On each side of a robot's shoulder, a reducer is bolted to a cheek 500 mm across, and this part closes the reducer's grease space and carries its motor. From the cheek's face, the reducer's flange is 466 mm in diameter and 25 mm high, with an O-ring of 396 mm mean diameter in its top; 32 M16 threads lie under it on a 430 mm circle. Inside the O-ring the reducer's carrier, 330 mm across, turns and stands 3 mm above the flange. The motor's adapter sits 55 mm out: 310 mm across, with a 200 mm spigot, 26 M10 screws and two 10 mm pins on a 286 mm circle. The motor must run true to the reducer. Motor and adapters weigh some 95 kg and stand out up to 0.65 m from the cheek; the drive's peak is 22.5 kN·m. Make 120 a year.

The same 32 M16 screws clamp cover, reducer flange and cheek together, so the cover must pass their full force. That calls for solid metal under the heads, and ductile iron gives it. The shape is a plain ring without undercuts, which a simple pattern moulds.

It is 500 mm across, like the cheek. A 466 mm recess fits over the flange, and the skirt stops 1 mm short of the cheek, so the clamping force goes through the flange alone. Wells 16 mm deep sink the screw heads and leave 14 mm beneath them.

The motor's axis depends on two diameters: the 466 mm recess and the 200 mm bore for the adapter. Both are ground in line. The adapter's face is milled, with an O-ring step round the bore, and two M10 × 1 ports fill and drain the grease.

The model, in CadQuery:

```python
"""Reducer cover. z runs outward; the cheek's face lies on z = 80."""

import math
import cadquery as cq

STOCK = 3  # on machined faces of castings
LEAD = 1  # lead-in of seats and spigots
CAST_BREAK, EDGE_BREAK, BREAK_RUN = 1, 0.5, 0.5  # chamfers where a machined face meets the cast skin, and on other cut edges; the cutter's point runs this far past the edge
CORD = 3
SQUEEZED = 0.8
GLAND_W = 1.3
DISC_PIN = (10, 30, 10)
CHEEK_R = 250
CHEEK_OUT = 330
HUB_Y = 250
CHEEK_BOLTS = 32
CHEEK_BOLT_R = 215
CASE_FLANGE_D = 466
CASE_SEAT = CHEEK_OUT - HUB_Y
CASE_TOP = CASE_SEAT + 25
COVER_TOP = CASE_SEAT + 55
DISC_D, DISC_BOLTS, DISC_BOLT_R, DISC_DOWELS = 310, 28, 143, (7, 21)  # dowels take two of the places
PILOT_D = 200
BOLT_CLEAR = 17.5
HEADROOM = 9


def polar(r, angle):
    return r * math.cos(math.radians(angle)), r * math.sin(math.radians(angle))


def ring(count, r, start=0.0):
    return [polar(r, start + 360 * k / count) for k in range(count)]


def turned(profile):
    """A profile of (radius, height), revolved about z."""
    return cq.Workplane("XZ").polyline(profile).close().revolve(360, (0, 0), (0, 1))


def circle_at(r):
    return lambda e: e.geomType() == "CIRCLE" and abs(e.radius() - r) < 1e-3


COVER_PORTS = [polar(178, a) for a in (-62, 20)]
COVER_PARTING = COVER_TOP - 8
DISC_SCREWS, DISC_PINS = ([spot for k, spot in enumerate(ring(DISC_BOLTS, DISC_BOLT_R)) if (k in DISC_DOWELS) == pinned] for pinned in (False, True))


def reducer_cover_casting():
    low, seat, bore = CASE_SEAT + 1 - STOCK, CASE_FLANGE_D / 2 - STOCK, PILOT_D / 2 - STOCK
    return (
        turned([(bore, COVER_TOP + STOCK), (DISC_D / 2 + 2, COVER_TOP + STOCK), (DISC_D / 2 + 4, COVER_TOP), (CHEEK_R - 0.3, COVER_TOP), (CHEEK_R, COVER_PARTING), (CHEEK_R - 1.2, low), (seat, low),
                (seat - 0.8, CASE_TOP - STOCK), (191, CASE_TOP - STOCK), (188, CASE_TOP + 7), (bore, CASE_TOP + 7), (bore - 0.4, COVER_PARTING)])
        .edges().filter(circle_at(CHEEK_R - 0.3)).fillet(7)
        .edges().filter(circle_at(188)).fillet(3)
    )


skirt_z, skirt_r = CASE_SEAT + 1, CHEEK_R - 1
skirt_end = cq.Workplane("XY", origin=(0, 0, skirt_z))
cover_face = cq.Workplane("XY", origin=(0, 0, COVER_TOP))

# skirt end, its edge, and the flange seat
cover = (
    reducer_cover_casting()
    .cut(skirt_end.circle(CHEEK_R + 4).extrude(-HEADROOM))
    .cut(turned([(skirt_r - CAST_BREAK, skirt_z), (skirt_r + BREAK_RUN, skirt_z + CAST_BREAK + BREAK_RUN), (skirt_r + BREAK_RUN, skirt_z)]))
    .cut(skirt_end.circle(CASE_FLANGE_D / 2).extrude(CASE_TOP - skirt_z))
    .faces("<Z").edges(cq.selectors.RadiusNthSelector(0)).chamfer(LEAD)
)

# disc face, pilot, and a step round the pilot; the flange that closes it squeezes the O-ring by a fifth
cover = (
    cover
    .cut(cover_face.circle(DISC_D / 2 + 7).extrude(HEADROOM))
    .cut(cover_face.circle(PILOT_D / 2).extrude(CASE_TOP - COVER_TOP))
    .cut(cover_face.circle(PILOT_D / 2 + GLAND_W * CORD).extrude(-SQUEEZED * CORD))
)

# grease ports, disc screws, disc dowels and bolts
result = (
    cover
    .copyWorkplane(cover_face).pushPoints(COVER_PORTS).hole(10, 24)
    .copyWorkplane(cover_face).pushPoints(DISC_SCREWS).hole(10, 13)
    .copyWorkplane(cover_face).pushPoints(DISC_PINS).hole(DISC_PIN[0], DISC_PIN[2])
    .copyWorkplane(cover_face).pushPoints(ring(CHEEK_BOLTS, CHEEK_BOLT_R)).cboreHole(BOLT_CLEAR, 26, 16)
    .faces(">Z").edges(cq.selectors.RadiusNthSelector(1)).chamfer(EDGE_BREAK)
)
```
